All cables and the vacuum hose enter the robot through a box behind its base. Design the box's sides and back; a separate piece closes floor and front, and a flat rim and lid close the top.

The base offers a flat vertical face with M6 threads 158 mm either side of centre, 58 and 122 above the base's mounting plane. Inside, a 130 × 100 circuit board and a 110 × 66 × 38 battery lie side by side. The back takes:

- a power connector: cut-out 112 × 35, flange 142 × 44, M4 screws at 130 × 32;
- two signal connectors: cut-out 30 round, flange 40 square, M4 screws at 31 × 31;
- an M32 hose union with a 42 mm flange.

The closed box must reach IP67 and survive kicks and tugged plugs. We need 1,500 a year.

One strip of S235, lasered flat and folded four times, makes the back, both sides and two mounting flanges. No seam then crosses the back, where the connectors need a flat face for their gaskets.

The sheet is 4 mm thick so that the twelve M4 connector screws can be tapped straight into it, with no loose nuts behind them. The threads run right through into the box, outside the gaskets' reach, so these screws are set with medium thread locker, which also seals them against water. That thickness also stands up to kicks.

The box is 280 mm wide outside, which leaves 272 for board and battery, and 183 high. The power connector sits alone in an upper row. The two signal connectors and the hose share a lower row at 80 mm pitch, with at least 22 mm between the rows' flanges. The hose hole is 33 mm for the M32 union.

The side flanges are 30 mm wide, with 6.6 mm holes for the base's M6 screws, reached from behind. Top and bottom edges are straight, so rim and floor can be welded tight.

The model, in build123d:

```python
"""Connector box. x runs ahead, y to the robot's left, z up from the base's mounting plane; the base's flat face stands at x = -385."""

import math
from collections import namedtuple
from build123d import *

STOCK = 4  # machining stock on cast faces
LEAD_IN = 1
PITCH = {3: 0.5, 4: 0.7, 5: 0.8, 6: 1, 8: 1.25, 10: 1.5, 12: 1.75, 16: 2, 20: 1.5, 24: 3, 32: 1.5, 13.16: 1.337, 20.955: 1.814}
TAP_DRILL = {3: 2.5, 4: 3.3, 5: 4.2, 6: 5, 8: 6.8, 10: 8.5, 12: 10.2, 16: 14, 20: 18.5, 32: 30.5, 13.16: 11.8, 20.955: 19}
CLEAR = {3: 3.4, 4: 4.5, 5: 5.5, 6: 6.6, 8: 9, 10: 11, 12: 13.5, 16: 17.5, 24: 28}
BASE_BACK = -385
SHEET, BEND = 4, 4  # thick enough for an M4 thread
BOX_BACK = -590
BOX_HALF = 140
BOX_LOW = 15
BOX_HIGH = 198
BOX_FLANGE = 30
BOX_SCREWS = [(y, z) for y in (-158, 158) for z in (58, 122)]
POWER_SOCKET, SIGNAL_SOCKETS, HOSE_SOCKET = (0, 150), ((-80, 85), (0, 85)), (80, 85)  # on the box's back: to the right of centre, seen from behind (that is -y), and up from the mounting plane
POWER_CUTOUT, POWER_HOLES, SIGNAL_CUTOUT, SIGNAL_HOLES = (112, 35), (130, 32), 30, 31
CUT = Mode.SUBTRACT
SIDE = Rot(90, 0, 0)
ASTERN = Rot(0, -90, 0) * Rot(0, 0, -90)


def corners(x, y):
    return [(x, y), (-x, y), (-x, -y), (x, -y)]


def outline(points):
    """A closed wire through (x, y), or (x, y, radius) where the corner is round."""
    ends = []
    for before, point, after in zip([points[-1], *points], points, [*points[1:], points[0]]):
        at = Vector(*point[:2])
        if len(point) == 2:
            ends.append((at, None, at))
            continue
        u, v = (Vector(*before[:2]) - at).normalized(), (Vector(*after[:2]) - at).normalized()
        half = math.acos(u.dot(v)) / 2
        run = point[2] / math.tan(half)
        ends.append((at + u * run, at + (u + v).normalized() * (point[2] / math.sin(half) - point[2]), at + v * run))
    edges = []
    for (start, middle, end), following in zip(ends, [*ends[1:], ends[0]]):
        edges += [Edge.make_three_point_arc(start, middle, end)] if middle is not None else []
        edges.append(Edge.make_line(end, following[0]))
    return Wire(edges)


def belt(wheels, grow=0):
    """A closed wire laid anticlockwise round wheels (x, y, radius); a negative radius is a hollow corner."""
    if len(wheels) == 1:
        return Wire([Edge.make_circle(wheels[0][2] + grow, Plane((*wheels[0][:2], 0)))])
    pairs = list(zip(wheels, [*wheels[1:], wheels[0]]))
    normals = [math.atan2(b[1] - a[1], b[0] - a[0]) - math.acos((a[2] - b[2]) / math.dist(a[:2], b[:2])) for a, b in pairs]
    rim = lambda wheel, turn: Vector(wheel[0] + (wheel[2] + grow) * math.cos(turn), wheel[1] + (wheel[2] + grow) * math.sin(turn))
    edges = []
    for (a, b), come, go in zip(pairs, [normals[-1], *normals], normals):
        wrap = (go - come) % math.tau if a[2] > 0 else -((come - go) % math.tau)
        edges += [Edge.make_three_point_arc(rim(a, come), rim(a, come + wrap / 2), rim(a, go)), Edge.make_line(rim(a, go), rim(b, go))]
    return Wire(edges)


def oblong(x0, x1, y0, y1, r):
    return [(x0 + r, y0 + r, r), (x1 - r, y0 + r, r), (x1 - r, y1 - r, r), (x0 + r, y1 - r, r)]


def slot(x, y, length, height):
    return [(x - (length - height) / 2, y, height / 2), (x + (length - height) / 2, y, height / 2)]


def stack(*layers, edge=0, ends=(-1,)):
    """A solid through (z, wire) layers, with the edges of its first (0) or last (-1) layer rounded."""
    solid = Solid.make_loft([Pos(0, 0, z) * wire for z, wire in layers], ruled=True)
    if not edge:
        return solid
    return solid.fillet(edge, [e for e in solid.edges() if any(abs((e @ 0).Z - layers[k][0]) + abs((e @ 1).Z - layers[k][0]) < 1e-4 for k in ends)])


def slab(wheels, z0, z1, draft=0, edge=0, grow=0, ends=(-1,)):
    """An outline raised from z0 to z1, narrowing by its draft."""
    return stack((z0, belt(wheels, grow)), (z1, belt(wheels, grow - abs(z1 - z0) * math.tan(math.radians(draft)))), edge=edge, ends=ends)


def profile(points):
    """Half of a turned section, from (radius, z) points."""
    return Face(SIDE * outline(points))


def turned(points):
    return Solid.revolve(profile(points), 360, Axis.Z)


def drum(diameter, z0, z1, at=(0, 0)):
    return Solid.make_cylinder(diameter / 2, abs(z1 - z0), Plane((*at, min(z0, z1))))


def block(x0, x1, y0, y1, z0, z1):
    return Solid.make_box(abs(x1 - x0), abs(y1 - y0), abs(z1 - z0), Plane((min(x0, x1), min(y0, y1), min(z0, z1))))


Facing = namedtuple("Facing", "on d bore")  # a round land, with the cast opening in its middle
Seat = namedtuple("Seat", "on d depth start", defaults=(0,))  # a bore with a lead-in, from start to depth below the face
Groove = namedtuple("Groove", "on d start width")  # behind a bore's wall: a circlip's groove, or a land on the far side
Land = namedtuple("Land", "on width height")  # a flat that the side of a mill cuts, across its x
Window = namedtuple("Window", "on length height depth")  # a slot with round ends and a lead-in
Holes = namedtuple("Holes", "on spots d depth kind", defaults=("drill",))  # kind: drill, flat, tap or ream


def pilot_depth(holes):
    return holes.depth + (math.ceil(3 * PITCH[holes.d]) if holes.kind == "tap" else 2 * (holes.kind == "ream"))


def removed(feature):
    """The metal that a feature takes away."""
    if isinstance(feature, Facing):
        return [feature.on * drum(feature.d, 0, STOCK + 1)]
    if isinstance(feature, Groove):
        return [feature.on * drum(feature.d, -feature.start, -feature.start - feature.width)]
    if isinstance(feature, Land):
        return [feature.on * block(-feature.width / 2, feature.width / 2, -feature.height / 2, feature.height / 2, 0, STOCK + 2)]
    if isinstance(feature, Window):
        rim = slot(0, 0, feature.length, feature.height)
        return [feature.on * stack(*[(z, belt(rim, grow)) for z, grow in ((-feature.depth, 0), (-LEAD_IN, 0), (0.5, LEAD_IN + 0.5))])]
    r = feature.d / 2
    if isinstance(feature, Seat):
        top = -feature.start
        return [feature.on * turned([(0, -feature.depth), (r, -feature.depth), (r, top - LEAD_IN), (r + LEAD_IN, top), (r + LEAD_IN, top + 0.01), (0, top + 0.01)])]
    above = 8 if feature.kind == "flat" else 1.5
    core = TAP_DRILL[feature.d] / 2 if feature.kind == "tap" else r
    deep = pilot_depth(feature)
    tip = [(0, -deep - 0.6 * core * (feature.kind != "flat")), (core, -deep)]
    step = [(core, -feature.depth), (r, -feature.depth)] if core != r else []
    hole = turned([*tip, *step, (r, above), (0, above)])
    return [feature.on * Pos(*spot) * hole for spot in feature.spots]


def machine(features):
    for feature in features:
        add(removed(feature), mode=CUT)


BASE_BACK_FACE = Pos(BASE_BACK, 0, 0) * ASTERN


def folded(points, length):
    """Sheet bent along a line of right-angled corners, which is its left face; it is raised along z."""
    points = [Vector(*p) for p in points]
    ways = [(b - a).normalized() for a, b in zip(points, points[1:])]
    rights = [Vector(w.Y, -w.X) * SHEET for w in ways]
    left, right = [tuple(points[0])[:2]], [tuple(points[0] + rights[0])[:2]]
    for k, p in enumerate(points[1:-1]):
        to_left = ways[k].cross(ways[k + 1]).Z > 0
        left.append((p.X, p.Y, BEND if to_left else BEND + SHEET))
        right.append((*tuple(p + rights[k] + rights[k + 1])[:2], BEND + SHEET if to_left else BEND))
    extrude(Face(outline([*left, tuple(points[-1])[:2], tuple(points[-1] + rights[-1])[:2], *reversed(right)])), amount=length, dir=(0, 0, 1))


BOX_HEIGHT = BOX_HIGH - BOX_LOW
AT_BOX_BACK = Pos(BOX_BACK, 0, 0) * ASTERN
SOCKET_SPOTS = [(POWER_SOCKET[0] + x, POWER_SOCKET[1] + y) for x, y in corners(POWER_HOLES[0] / 2, POWER_HOLES[1] / 2)] + [(u + x, v + y) for u, v in SIGNAL_SOCKETS for x, y in corners(SIGNAL_HOLES / 2, SIGNAL_HOLES / 2)]
BOX_TAPS = Holes(AT_BOX_BACK, SOCKET_SPOTS, 4, SHEET + 2, "tap")

face = BASE_BACK - SHEET
with BuildPart() as wall:
    folded([(face, -BOX_HALF - BOX_FLANGE), (face, -BOX_HALF), (BOX_BACK, -BOX_HALF), (BOX_BACK, BOX_HALF), (face, BOX_HALF), (face, BOX_HALF + BOX_FLANGE)], BOX_HEIGHT)
with BuildPart() as box:
    add(Pos(0, 0, BOX_LOW) * wall.part)
    add(AT_BOX_BACK * Pos(*POWER_SOCKET) * slab(oblong(-POWER_CUTOUT[0] / 2, POWER_CUTOUT[0] / 2, -POWER_CUTOUT[1] / 2, POWER_CUTOUT[1] / 2, 3), 1, -5), mode=CUT)
    add([AT_BOX_BACK * drum(d, 1, -5, spot) for spot, d in [*[(s, SIGNAL_CUTOUT) for s in SIGNAL_SOCKETS], (HOSE_SOCKET, 33)]], mode=CUT)
    add([BASE_BACK_FACE * drum(CLEAR[6], -1, 5, spot) for spot in BOX_SCREWS], mode=CUT)
    machine([BOX_TAPS])

result = box.part
```
